We need the top cover of a toy quadcopter, 60,000 a year. Floor is z = 0; u runs out from the middle along each of four arms at 45 degrees, v across.

It meets the lower shell at z = 39. Half widths there: v = 625/u to u = 40, then 12.8 at 50, 9.5 at 70, 8.9 at 80, 11.5 at 96 and 14 at 106, with a round end and a lobe of 5 mm radius at 117. The lower shell has recesses 3.6 wide and 1 deep at u = 44, 63, 81 and 118.3 and 29.5 mm to the left and right of the middle; 1.4 mm tapping screws come up 3 mm past their floors.

Clear a gear 19.6 across, top z = 41, at u = 106; a pinion, top 42.8, at u = 94.9; and an aerial, top 51.1, 19 from the middle. A turning 5.6 mm sleeve rises at u = 106. Blades reach 67.5 mm from there and pass at 54 or higher.

Each arm's end lifts 0.37 N and sheds about 1 W. Keep it light.

The cover has to close the arms into tubes, clear the gears and let heat out, at little weight. I mould it in ABS with a 0.95 mm wall, parted on the seam.

The dome rises 18.8 mm over the seam, which clears the aerial. At the pinion the arm is 5.9 mm high, which leaves about 1 mm over it. The hole for the turning sleeve is about 7.3 mm at its narrowest and leaves roughly 0.9 mm all round. A lobed horseshoe stands round it.

Eighteen bosses, 3.3 mm at their ends, reach 1 mm below the seam and centre in the lower shell's recesses. Their 1.1 mm pilot holes take the screws from below, so the top stays free of heads. At the arm's tip the pilot is only 3.5 mm deep, because the lobe is low; the screw needs 3.

Fifty-six slots about 2 mm wide vent arms and heads. They are cut straight down, so the mould needs no slides.

The model, in CadQuery:

```python
"""Upper shell."""

import math
import cadquery as cq

ARM = 106  # middle of the aircraft to a rotor shaft
ARMS = {"front left": 315, "front right": 225, "rear right": 135, "rear left": 45}
SEAM = 39  # height of the joint between the shells
WALL, DRAFT = 0.95, 1
MODULE, PINION_TEETH, GEAR_TEETH = 0.3, 10, 64
MESH = MODULE * (PINION_TEETH + GEAR_TEETH) / 2
MOTOR_U = ARM - MESH
WAIST = 25  # u and v of a flank's middle
OUTLINE = [(40, WAIST**2 / 40), (50, 12.8), (60, 10.8), (70, 9.5), (80, 8.9), (86, 9), (91, 9.8), (96, 11.5), (101, 13.3), (ARM, 14)]  # u, half width
DOME = [(0, 18.8), (24, 16.7), (53, 11.3), (70, 7.9), (85, 5.9), (95, 5.9), (104, 6.6)]  # radius, height over the seam
CREASE = [(-20, 29), (-4, 20), (5, 14.8), (19, 10.2), (35, 7.4), (52, 5.4), (70, 4), (86, 3.5)]  # u, v on the rear left and front right arms
CREASE_RISE = [(-20, 0), (0, 1.2), (15, 1.6), (40, 1.3), (65, 0.7), (86, 0)]  # u, height
CREASE_FADE, CREASE_SHARP_U = 5, 22
STRETCHES = (0, 12, 27, 47.5, 70, 88.5, ARM)  # an arm is lofted in these lengths
LOBE_U, LOBE_R, LOBE_H = 117, 5, 3.6  # swelling over the screw at each arm's tip
VENT_W = 1.8
ARM_VENTS, ARM_VENT_Z = [(52.8 + 4 * k, 7.6) for k in range(4)], 42.2
HEAD_VENTS, HEAD_VENT_Z = [(92 + 4.2 * k, 5 + k) for k in range(3)], 41.5
CROWN_Z, CROWN_H, CROWN_R, CROWN_BORE, CROWN_DRAFT = 46.7, 3.6, 7.2, 7.2, 5
CROWN_LOBE_R, CROWN_LOBE_ANGLE, CROWN_END_R, CROWN_BLEND = 2, 61, 6.2, 0.5
CROWN_HOLES = {0: 1.3, CROWN_LOBE_ANGLE: 1.9, -CROWN_LOBE_ANGLE: 1.9}
MOTOR_HOLE = 2.1
PILOT = 1.1
PILOT_DEPTH = 7
PILOT_DRAFT = 0.6
BOSS_D = 3.3
SPIGOT_Z = SEAM - 1
ARM_SCREWS, WAIST_SCREW_X = (44, 63, 81, 118.3), 29.5


def curve(rows, start=0.0):
    """A smooth function through rows (x, y). It leaves the first with the slope start and is level from the last on."""
    xs, ys = zip(*rows)
    steps = [b - a for a, b in zip(xs, xs[1:])]
    rates = [(b - a) / h for a, b, h in zip(ys, ys[1:], steps)]
    slopes = [start] + [0.0] * len(steps)
    for i in list(range(1, len(steps))) * 30:
        a, b = steps[i - 1], steps[i]
        slopes[i] = (b * (3 * rates[i - 1] - slopes[i - 1]) + a * (3 * rates[i] - slopes[i + 1])) / (2 * (a + b))

    def at(x):
        k = min(max(sum(a <= x for a in xs) - 1, 0), len(steps) - 1)
        h = steps[k]
        t = min(max((x - xs[k]) / h, 0), 1)
        return ys[k] + t * t * (3 - 2 * t) * (ys[k + 1] - ys[k]) + h * t * (1 - t) * ((1 - t) * slopes[k] - t * slopes[k + 1])

    return at


outline = curve(OUTLINE, -OUTLINE[0][1] / OUTLINE[0][0])
height = curve(DOME)
crease_v, crease_rise = curve(CREASE, -0.55), curve(CREASE_RISE)


def across(u, v):
    """0 on an arm's ridge, 1 on the seam."""
    return u * v / WAIST**2 if u < OUTLINE[0][0] else v / outline(u)


def crease_lift(u, v, creased, soft):
    """How far the two creases raise the dome. They are sharp along their own arms and melt away across the other two."""
    u, v = (u, v) if creased else (v, -u)
    lift = 0
    for a, b in ((u, v), (-u, -v)):
        blur = soft + (max(0, CREASE_SHARP_U - a) / 10) ** 2
        lift += crease_rise(a) * math.exp(-math.hypot(b - crease_v(a), blur) / CREASE_FADE)
    return lift


def hull_point(r, hand, turn, inset, creased):
    """A point of the rib that runs from the ridge at r (turn 0) to the seam (turn 90), inset under the skin."""
    rim_u = r + WAIST * max(0, 1 - r / 80) ** 2
    t = math.sin(math.radians(turn))
    u, v = r + (rim_u - r) * t, hand * t / across(rim_u, 1)
    full = math.sqrt(max(0, 1 - across(u, v) ** 2)) * (turn < 90)
    x, y, z = u, v, full * height(math.hypot(u, v))

    def level(x, y, z):
        return across(x, y) ** 2 + (z / height(math.hypot(x, y))) ** 2

    d = 1e-4
    normal = cq.Vector(
        (level(x + d, y, z) - level(x - d, y, z)) * (r < ARM),
        level(x, y + d, z) - level(x, y - d, z),
        level(x, y, z + d) - level(x, y, z - d),
    )
    point = cq.Vector(x, y, z) - normal.normalized() * inset
    lift = full * crease_lift(u, v, creased, 1.5 * inset)
    return cq.Vector(point.x, point.y, SEAM + point.z + lift)


def shoulder(r, hand, creased):
    """The turn at which a rib of the dome crosses the crease; without one, a line that runs on from it."""
    plain = 24
    if hand > 0 and creased:
        low, high = 0, 90
        for _ in range(45):
            turn = (low + high) / 2
            p = hull_point(r, hand, turn, 0, creased)
            low, high = (turn, high) if p.y < crease_v(p.x) else (low, turn)
        past = min(max(0, r - 75) / 25, 1)
        return turn + (plain - turn) * past * past * (3 - 2 * past)
    if hand < 0 and not creased:
        return plain + (shoulder(0, 1, True) - plain) * max(0, 1 - r / 40) ** 4 - r * 2.2 * max(0, 1 - r / 60) ** 5
    return plain


def rib(r, hand, inset, creased):
    """The edges of one rib, from the ridge to the seam."""
    at = lambda turn: hull_point(r, hand, turn, inset, creased)
    stops = (0, 90) if inset else (0, shoulder(r, hand, creased), 90)
    edges = []
    for a, b in zip(stops, stops[1:]):
        count = 9 if b - a == 90 else 7 if a else 3
        step = (b - a) / count
        ways = [(at(a + step / 100) - at(a)) * 100, (at(b) - at(b - step / 100)) * 100]
        if not a and r >= 100:
            ways[0] = cq.Vector(0, ways[0].y, 0)
        points = [at(a + step * k) for k in range(count)] + [at(b)]
        edges.append(cq.Edge.makeSpline(points, tangents=ways, parameters=list(range(count + 1)), scale=False))
    return edges


def arm_tip(edges):
    """The round end of an arm, from the edges of its last rib."""
    foot = cq.Vector(ARM, 0, SEAM)
    sides = [cq.Edge.makeLine(edges[-1].endPoint(), foot), cq.Edge.makeLine(foot, edges[0].startPoint())]
    profile = cq.Wire.assembleEdges(edges + sides)
    return cq.Solid.revolve(profile, [], 180, cq.Vector(ARM, 0, 0), cq.Vector(ARM, 0, 1))


def hull(inset=0.0):
    """The smooth X above the seam, as a solid; with an inset, the room inside it."""
    faces = []
    for creased, angles in ((True, (45, 225)), (False, (135, 315))):
        stretches = [[[rib(a + (b - a) * k / 5, hand, inset, creased) for hand in (-1, 1)] for k in range(6)] for a, b in zip(STRETCHES, STRETCHES[1:])]
        pieces = [cq.Solid.makeLoft([cq.Wire.assembleEdges(right[::-1] + left) for right, left in ribs]) for ribs in stretches]
        pieces.append(arm_tip(stretches[-1][-1][0]))
        arm = [face for piece in pieces for face in piece.Faces() if face.geomType() != "PLANE"]  # the skin without its flat ends
        faces += [face.rotate(cq.Vector(0, 0, 0), cq.Vector(0, 0, 1), angle) for face in arm for angle in angles]
    skin = cq.Shell.makeShell(faces)
    rim = [e for e in skin.Edges() if all(abs(e.positionAt(t).z - SEAM) < 1e-4 for t in (0, 0.5, 1))]
    floor = cq.Face.makeFromWires(cq.Wire.assembleEdges(rim))
    return cq.Solid.makeSolid(cq.Shell.makeShell([*skin.Faces(), floor])).fix()


def polar(r, angle):
    return r * math.cos(math.radians(angle)), r * math.sin(math.radians(angle))


def on_arms(*spots):
    """Places on all four arms, from (u, v) or (u, v, z); x of each place points outward."""
    return [cq.Location(cq.Vector(0, 0, 0), cq.Vector(0, 0, 1), angle) * cq.Location(cq.Vector(*spot)) for angle in ARMS.values() for spot in spots]


def peg(d, z0, z1, draft=DRAFT):
    """A round boss or pin on the z axis: d across at its free end z1, growing toward its root z0."""
    big = d / 2 + abs(z1 - z0) * math.tan(math.radians(draft))
    low, high = (big, d / 2) if z1 > z0 else (d / 2, big)
    return cq.Solid.makeCone(low, high, abs(z1 - z0), cq.Vector(0, 0, min(z0, z1)), cq.Vector(0, 0, 1))


def pilot(mouth, floor):
    """A tapping screw's hole: full size at its mouth, narrowing by its draft."""
    d = PILOT - 2 * abs(floor - mouth) * math.tan(math.radians(PILOT_DRAFT))
    return peg(d, mouth - 1, floor, PILOT_DRAFT)


def vents(rows, width, end_z):
    """Blades that cut rows of slots into both flanks of each arm, from above; the slots have round ends."""
    blades = []
    for u, v in rows:
        reach = WAIST**2 / u + 1 - v if u < ARM_SCREWS[2] else 10
        plan = cq.Sketch().rect(width, reach).vertices().fillet(width / 2 - 0.05)
        blade = (
            cq.Workplane("XY", origin=(0, 0, end_z))
            .placeSketch(plan)
            .extrude(9, taper=-DRAFT)
            .faces("<Z")
            .edges()
            .fillet(width / 2 - 0.15)
            .val()
        )
        blades += [blade.moved(place) for place in on_arms((u, v + reach / 2), (u, -v - reach / 2))]
    return blades


def lobes():
    lobe = (
        cq.Workplane("XZ")
        .lineTo(LOBE_R, 0)
        .ellipseArc(LOBE_R, LOBE_H, 0, 90)
        .close()
        .revolve(360, (0, 0), (0, 1))
        .rotate((0, 0, 0), (0, 0, 1), 180)
        .val()
    )
    return [lobe.moved(place) for place in on_arms((LOBE_U, 0, SEAM))]


def crown_outline(z, grow):
    """The crown's outer edge at z, grown by its draft; the lobes and the ring between them meet in hollow blends."""
    ring, lobe, blend = CROWN_R + 0.3 + grow, CROWN_LOBE_R + grow, 1 - grow
    wire = cq.Workplane("XY", origin=(0, 0, z))
    last = 0
    for k in range(-2, 3):
        r, angle = CROWN_END_R if abs(k) == 2 else CROWN_R, k * CROWN_LOBE_ANGLE
        middle = cq.Vector(*polar(r, angle))
        swing = math.degrees(math.acos((r**2 + (ring + blend) ** 2 - (lobe + blend) ** 2) / (2 * r * (ring + blend))))
        before, after = (cq.Vector(*polar(ring + blend, angle + way * swing)) for way in (-1, 1))

        def hollow(f):
            """Middle of a blend about f, and its end on the lobe."""
            to_lobe = (middle - f).normalized()
            return f + (to_lobe - f.normalized()).normalized() * blend, f + to_lobe * blend

        if k == -2:
            wire = wire.moveTo(middle.x, middle.y + lobe)
        else:
            wire = wire.threePointArc(polar(ring, (last + angle - swing) / 2), polar(ring, angle - swing))
            wire = wire.threePointArc(*hollow(before))
        if k == 2:
            wire = wire.threePointArc(polar(r + lobe, angle), (middle.x, middle.y - lobe))
        else:
            bend, end = hollow(after)
            last = angle + swing
            wire = wire.threePointArc(polar(r + lobe, angle), end).threePointArc(bend, polar(ring, last))
    return wire.close().val()


def crown():
    """A horseshoe with five lobes, open inboard."""
    grow = CROWN_H * math.tan(math.radians(CROWN_DRAFT))
    body = cq.Solid.makeLoft([crown_outline(CROWN_Z, 0), crown_outline(CROWN_Z - CROWN_H, grow)], True)
    gap = (
        cq.Workplane("XY", origin=(-CROWN_R, 0, CROWN_Z))
        .rect(2 * CROWN_R, CROWN_BORE - 0.6)
        .workplane(offset=-CROWN_H)
        .rect(2 * CROWN_R - 2 * grow, CROWN_BORE - 0.6 - 2 * grow)
        .loft(ruled=True)
    )
    return cq.Workplane(obj=body).cut(gap).faces(">Z").edges().fillet(CROWN_BLEND).val()


SHELL_SCREWS = [*on_arms(*[(u, 0) for u in ARM_SCREWS]), cq.Location(cq.Vector(WAIST_SCREW_X, 0, 0)), cq.Location(cq.Vector(-WAIST_SCREW_X, 0, 0))]


def upper_openings():
    """Vents and holes of the upper shell, which reach through its wall from above."""
    top, low = CROWN_Z + 2, SEAM + 2.5
    holes = [(ARM, 0, CROWN_BORE), (MOTOR_U, 0, MOTOR_HOLE)]
    for angle, d in CROWN_HOLES.items():
        x, y = polar(CROWN_R, angle)
        holes.append((ARM + x, y, d))
    return [
        *vents(ARM_VENTS, VENT_W, ARM_VENT_Z),
        *vents(HEAD_VENTS, VENT_W, HEAD_VENT_Z),
        *[peg(d, top, low).moved(place) for u, v, d in holes for place in on_arms((u, v))],
    ]


def upper_outside():
    """The upper shell as it looks from outside, still solid."""
    part = hull().fuse(*lobes()).clean()
    horseshoe = crown()
    part = part.fuse(*[horseshoe.moved(place) for place in on_arms((ARM, 0))]).clean()
    return part.cut(*upper_openings()).clean()


def upper_bosses(top):
    return [peg(BOSS_D, top, SPIGOT_Z, 0.8).moved(place) for place in SHELL_SCREWS]


def upper_pilots():
    pilots = []
    for place in SHELL_SCREWS:
        x, y, _ = place.toTuple()[0]
        r = math.hypot(x, y)
        roof = SEAM + (LOBE_H - 1.1 if r > ARM else min(PILOT_DEPTH - 1, height(r) - WALL))
        pilots.append(pilot(SPIGOT_Z, roof).moved(place))
    return pilots


def upper_room():
    return hull(WALL).cut(*upper_bosses(SEAM + 20)).clean()


shell = upper_outside().cut(upper_room()).clean()
shell = shell.fuse(*upper_bosses(SEAM)).clean()  # the bosses' ends centre in the lower shell
shell = shell.cut(*upper_pilots()).clean()

result = cq.Workplane(obj=shell)
```
